- One pin carries both the lens arm and the thumb loop of a pocket compass; 200,000 a year.
- Datum: the middle of the case. From there outwards, on each side: the arm's barrel (hole Ø2.2) to 8.6; the case's fork (Ø2.1) to 11.3; a flat brass eye (Ø2.1), 0.88 thick; a wave washer, Ø2.2 × 4.5.
- Each washer must be held at 0.5 high, where it pushes outwards with 17 N.
- Worst load: the arm levers on the pin with about 60 N, shared by the two sides of the fork.
- It goes in last, from one side, and must never work loose.
- Wet use, close to a compass needle.

Everything on the pin is stacked before it goes in, so it can have one head beforehand and needs the other made in place. A cold-headed brass rivet does that. Brass is soft enough to rivet without cracking, does not rust and is not magnetic.

The length between the heads sets the washers' force. It is 2 × (11.3 + 0.88 + 0.5) = 25.36 mm, so the riveting tool must stop at that size and not simply squeeze.

The shank is Ø2.0, which runs in all the holes. With 30 N at each side it sees 30 / 3.14 ≈ 10 MPa in shear. Bending is harder on it: 60 N spread over the barrel gives 60 × 17.2 / 8 ≈ 129 N·mm, or about 165 MPa, to be tested. The heads are Ø3.6 × 0.6, wide enough to cover the washers' 2.2 bore by 0.7 all round, and bevelled on the outside, where fingers meet them.

CAD program (CadQuery, mm):

```python
"""Rear pin. Headed at the top, and riveted over at the bottom."""

import cadquery as cq

PIN_D = 2
WASHER_H = 0.5
EYE_SEAT_X = 11.3
LOOP_D = 2.2
FLAT_T = 0.4 * LOOP_D
PIN_GRIP, PIN_HEAD_D, PIN_HEAD_H = 2 * (EYE_SEAT_X + FLAT_T + WASHER_H), 3.6, 0.6
PIN_HEAD = [(r, PIN_GRIP / 2 + z) for r, z in ((PIN_D / 2, 0), (PIN_HEAD_D / 2, 0), (PIN_HEAD_D / 2, 0.3), (PIN_D / 2, PIN_HEAD_H), (0, PIN_HEAD_H))]

result = (
    cq.Workplane("XZ")
    .polyline([(r, -z) for r, z in PIN_HEAD[::-1]] + PIN_HEAD)
    .close()
    .revolve(360, (0, 0, 0), (0, 1, 0))
)
```
